- Closes the rear end of a frame rail on a wheeled robot and gives the removable rear cover panel a screw point.
- Rail: round steel tube, 22 mm outside, 1.5 mm wall, cut square. The cap is permanently fixed to it before coating.
- Datum is the rail's end face. The panel's inner face lies 4 mm behind it, square to the rail.
- An M4 button screw, 8 mm long, comes through the 1.5 mm panel on the rail's axis.
- Load: under 10 N of panel weight. The screw is undone at every service.
- Dry indoor use.
- Two a year.

The cap has to fill a 4 mm gap and hold a thread that survives repeated service. I turn it from S235, which welds to the steel rail and takes the same coat.

A flange 22 mm across and 4 mm thick continues the tube's outside and ends flush against the panel. Behind it, a 10 mm spigot of 18.8 mm enters the 19 mm bore with 0.2 mm of play. It centres the cap for welding, and its 1 mm chamfer helps it in.

The M4 thread runs through the full 14 mm. The screw uses 6.5 mm of it after passing the panel, more than one and a half diameters. A through hole is also simpler to tap and to clean after coating than a blind one.

The part in CadQuery (millimetres):

```python
"""Rail cap."""

import cadquery as cq

TUBE_D = 22
TUBE_WALL = 1.5
PLUG_FLANGE = 4
CAP_L = 10
CAP_THREAD = 4
TUBE_R = TUBE_D / 2


def plug_section(length, bore):
    """A flanged plug for a frame tube; the flange's outer face is z = 0."""
    r, end = TUBE_R - TUBE_WALL - 0.1, PLUG_FLANGE + length
    return [(bore / 2, 0), (TUBE_R, 0), (TUBE_R, PLUG_FLANGE), (r, PLUG_FLANGE), (r, end - 1), (r - 1, end), (bore / 2, end)]


CAP_SECTION = plug_section(CAP_L, CAP_THREAD)

cap = cq.Workplane("XZ").polyline(CAP_SECTION).close().revolve(360, (0, 0, 0), (0, 1, 0))

result = cap
```
